Upper link of a small robot's leg, driven by a servo at one end and carrying the shin at the other. Needed: 60 a year.

Datum: the servo's axis, at mid-width.

- Servo: horn on the left, face at 13.5 mm, 18 mm across, four 4 mm holes on a 12 mm circle. On the right a pivot pin's 5 mm head sits between 15.6 and 18 mm. The pin's collar and an E-clip fill the room from there to the servo's back, at 13.5 mm, and keep the link on the horn.
- The servo's nose and a lug 9 mm wide reach 18 mm ahead; the link swings round them from 47° down to 63° up.
- Knee: 46 mm ahead, on a 2.99 mm pin, 14 mm long with 4.2 mm countersunk heads. The shin's head is 8 mm wide.
- A rod 3 mm thick runs from the lug to 13 mm below the knee, in the middle plane, and must stay free.
- Carry a 28 × 3.5 mm O-ring as a bumper.
- Torque: 0.39 N m at stall, with no lash at the horn.
- It has to go on over the fixed servo, without screws.

The link must straddle the servo, let the rod through and hold the shin. That makes two forks joined by a collar, and I print it in resin, knee up. The seats for both pins are reamed.

The servo's fork is wide enough to slide on 1.6 mm aside, clear of four studs, and is then pressed on to the horn. Each stud takes 0.39 N m / (4 × 6 mm) = 16 N, and its crush ribs remove the lash.

Only the horn's arm carries torque, so it is the wide one. Stall gives 8.5 N at the knee. At 16 mm from the axis the arm is about 3.3 × 8.4 mm, and 8.5 N × 30 mm gives some 7 MPa, a little more with its rounded edges.

The collar is a horseshoe with a slot 6.4 mm wide, open below, through which the rod swings. It carries the O-ring in a groove. The knee's arms are 2.8 mm thick and leave 0.2 mm each side of the shin.

The model, in build123d:

```python
"""Femur. Built round the pitch axis, the knee toward +x: a fork on the servo, a horseshoe collar, and a fork on the shin."""

import math
from build123d import *

FEMUR = 46  # pitch axis to knee
SLIP = 0.15  # a side, printed pocket round a bought part
UNREAMED = 0.04  # seats that are reamed are drawn so much small, and print 0.1 to 0.2 smaller still
STUD_H, STUD_D, STUD_RAMP = 1.5, 3.6, 0.6  # studs in the servo's rivet holes; their core stays clear of the hole
STUD_CRUSH = 0.2  # their ribs stand so far into the hole's wall, 0.1 to 0.3 as printed, and are crushed to its size
STUD_RIB_R, STUD_RIB_SPREAD = 0.35, 22  # two ribs on each flank, so many degrees to either side of the load
SHIFT = STUD_H + 0.1  # a part slides in so far aside, clear of its studs, and is then pressed on to them
LEAD_IN = 0.3
SERVO_HALF = 13.5
CASE_TOP = 10.5
RIVET_D, GRID = 4, 6  # the servo maker's rivet holes and their grid
HORN_D = 18
MEDIUM_RING = (28, 3.5)
STRETCH = 0.3  # a groove's root stands so far outside the ring's bore
WHEEL_R = 21
FORK_GAP = SHIFT + 0.5  # on a fork's idler side, for its way on to the horn's holes and for the pin's collar and clip
CHEEK_TOP = 18
HORN_HUB_R, HORN_ARM_Y = 8.4, 16
IDLER_HUB_R, IDLER_ARM_Y = 4.6, -CHEEK_TOP
ARM_EDGE, ARM_BEND = 1.2, 8  # the femur's rounded edges, and the bends of its arms
ARM_H, KNEE_W = 7.6, 14
COLLAR_AT, COLLAR_TILT = (22.5, 0, -2), 18
COLLAR_R, COLLAR_W, COLLAR_SLOT = 15, 5.5, (6.4, 9)
COLLAR_EDGE, COLLAR_BLEND = 0.6, 1.5  # its rounded edges, and where the arms run into it
EAR_Y, EAR_R = 9.5, 17.2
SHIN_HEAD_W = 8
PIN_HEAD_D = 4.2
PIN_SEAT_D = 2.97
IDLER_D = 5
UP = (Align.CENTER, Align.CENTER, Align.MIN)
DOWN = (Align.CENTER, Align.CENTER, Align.MAX)


def both(half):
    return (-half, half)


def seat(plane, d, depth, mouth=LEAD_IN):
    """A hole into the plane, with a lead-in at its mouth."""
    with Locations(plane):
        Cylinder(d / 2, depth, align=DOWN, mode=Mode.SUBTRACT)
        with Locations((0, 0, -mouth)):
            Cone(d / 2, d / 2 + mouth + LEAD_IN, mouth + LEAD_IN, align=UP, mode=Mode.SUBTRACT)


def reamed_seat(plane, d, depth):
    seat(plane, d - UNREAMED, depth)


def pin_seat(plane, depth):
    """Reamed for a pivot pin, and countersunk for its head."""
    seat(plane, PIN_SEAT_D - UNREAMED, depth, (PIN_HEAD_D - PIN_SEAT_D + UNREAMED) / 2)


def side_plane(y, x=0, z=0):
    """A plane on the side of a link, facing away from its middle."""
    return Plane((x, y, z), x_dir=(1, 0, 0), z_dir=(0, math.copysign(1, y), 0))


def groove(plane, ring):
    bore, cord = ring
    with Locations(plane):
        Torus(bore / 2 + STRETCH + cord / 2, cord / 2, mode=Mode.SUBTRACT)


def stud():
    """A stud for a rivet hole, with crush ribs that make it tight along x. It stands on z = 0."""
    crest, tip = RIVET_D / 2 + STUD_CRUSH, STUD_D / 2 - 0.05
    with BuildPart() as part:
        with BuildSketch(Plane.XY.offset(-0.5)):
            Circle(STUD_D / 2)
            for turn in both(STUD_RIB_SPREAD):
                with PolarLocations(crest - STUD_RIB_R, 2, start_angle=turn):
                    Circle(STUD_RIB_R)
        extrude(amount=STUD_H + 0.5)
        with BuildSketch(Plane.XZ):
            Polygon((tip, STUD_H), (2 * crest - tip, STUD_H - 2 * STUD_RAMP), (2 * crest - tip, STUD_H), align=None)
        revolve(axis=Axis.Z, mode=Mode.SUBTRACT)
    return part.part


HORN_HOLES = PolarLocations(GRID, 4, start_angle=45).locations


def horn_studs():
    """For the horn's four holes, each tight along the circle."""
    one = stud()
    with BuildPart() as studs:
        with Locations(*HORN_HOLES):
            add(one, rotation=(0, 0, 90))
    return studs.part


def arm_outline(hub_r, root):
    """A femur arm from the side: its hub, and a bar that tapers to the collar."""
    with BuildSketch() as outline:
        Circle(hub_r)
        Polygon((0, -root), (18, -ARM_H / 2), (COLLAR_AT[0], -ARM_H / 2), (COLLAR_AT[0], ARM_H / 2), (18, ARM_H / 2), (0, root), align=None)
        fillet(outline.vertices().filter_by_position(Axis.X, 1, COLLAR_AT[0] - 1), ARM_BEND)
    return outline.sketch


HORN_ARM, IDLER_ARM = (HORN_HUB_R, 7.2), (IDLER_HUB_R, 4)
COLLAR = Plane(Pos(COLLAR_AT) * Rot(0, COLLAR_TILT, 0) * Plane.YZ.location)


def femur_arm(arm, outside, inside):
    """One arm of the fork on the servo, from its outer and its inner line in plan."""
    side = math.copysign(1, outside[0][1])
    with BuildPart() as part:
        with BuildSketch(Plane.XZ):
            add(arm_outline(*arm))
        extrude(amount=-side * WHEEL_R)
        with BuildSketch() as plan:
            Polygon(*(inside + outside[::-1])[::round(side)], align=None)
            fillet(plan.vertices().sort_by_distance(outside[1])[0], 2 * ARM_BEND)
        extrude(amount=HORN_HUB_R + 1, both=True, mode=Mode.INTERSECT)
        fillet(outer_rim(part, side, COLLAR_AT[0]), ARM_EDGE)
    return part.part


def outer_rim(part, side, end):
    """The edges round the faces of an arm that look outward along y, but for the one at its end in the collar."""
    edges = [e for f in part.faces() if f.normal_at().Y * side > 0.5 for e in f.edges()]
    return [e for e in edges if edges.count(e) == 1 and abs(e.center().X - end) > 0.01]


def collar():
    """The disc with its two ears, and the fork on the shin blended into it."""
    fork = knee_fork()
    with BuildPart() as part:
        with BuildSketch(COLLAR):
            Circle(EAR_R)
            with Locations((0, -EAR_R / 2)):
                RectangleRounded(2 * EAR_Y, EAR_R + 1, 2, mode=Mode.INTERSECT)
            Circle(COLLAR_R)
        extrude(amount=COLLAR_W / 2, both=True)
        fillet([e for face in part.faces().filter_by(COLLAR) for e in face.edges()], COLLAR_EDGE)
        add(fork)
        front = part.faces().filter_by(COLLAR).sort_by(Axis.X)[-1]
        fillet([e for wire in front.inner_wires() for e in wire.edges()], COLLAR_BLEND)
    return part.part


def knee_fork():
    """The femur's two outer arms, which flare into the collar."""
    start, gap, slot = COLLAR_AT[0], SHIN_HEAD_W / 2 + 0.2, COLLAR_SLOT[0] / 2
    with BuildPart() as fork:
        with BuildSketch(Plane.XZ):
            with Locations(((start - ARM_H + FEMUR) / 2, 0)):
                SlotCenterToCenter(FEMUR - start + ARM_H, ARM_H)
        extrude(amount=KNEE_W, both=True)
        with BuildSketch():
            with BuildLine():
                flare = TangentArc((start + 14, KNEE_W / 2), (start, 11), tangent=(-1, 0))
                Polyline(flare @ 0, (FEMUR + ARM_H, KNEE_W / 2), (FEMUR + ARM_H, gap), (FEMUR - 12, gap), (FEMUR - 15, slot), (start, slot), flare @ 1)
            make_face()
        extrude(amount=ARM_H, both=True, mode=Mode.INTERSECT)
        fillet(outer_rim(fork, 1, start), ARM_EDGE)
        mirror(about=Plane.XZ)
    return fork.part


collar_x, inner = COLLAR_AT[0], SERVO_HALF + FORK_GAP
arms = [
    femur_arm(HORN_ARM, [(-9, HORN_ARM_Y), (10, HORN_ARM_Y), (collar_x, 12.5)], [(-9, SERVO_HALF), (6, SERVO_HALF), (6, CASE_TOP + 0.5), (16, CASE_TOP + 0.5), (collar_x, 8)]),
    femur_arm(IDLER_ARM, [(-9, IDLER_ARM_Y), (11, IDLER_ARM_Y), (collar_x, -12.5)], [(-9, -inner), (10, -inner), (16, -11.5), (collar_x, -7.5)]),
]
with BuildPart() as femur:
    add(arms)
    with Locations(side_plane(SERVO_HALF)):
        Cylinder(HORN_D / 2 + SLIP, 3, align=DOWN, mode=Mode.SUBTRACT)  # seat round the horn
    add(collar())
    with Locations(COLLAR):
        Cylinder(EAR_R + 1, MEDIUM_RING[1] - 0.2, mode=Mode.SUBTRACT)
        Cylinder(sum(MEDIUM_RING) / 2, MEDIUM_RING[1] - 0.2)
    groove(COLLAR, MEDIUM_RING)
    with BuildSketch(COLLAR):
        with Locations((0, COLLAR_SLOT[1] - EAR_R)):
            SlotOverall(2 * EAR_R, COLLAR_SLOT[0], rotation=90)
    extrude(amount=COLLAR_W, both=True, mode=Mode.SUBTRACT)
    studs = horn_studs()
    with Locations(side_plane(SERVO_HALF).location * Rot(180, 0, 0)):
        add(studs)
    seat(side_plane(HORN_ARM_Y), 4.6, 3)  # over the horn screw
    reamed_seat(side_plane(IDLER_ARM_Y), IDLER_D, -IDLER_ARM_Y - inner)
    for y in both(KNEE_W / 2):
        pin_seat(side_plane(y, FEMUR), KNEE_W / 2)

result = femur.part
```
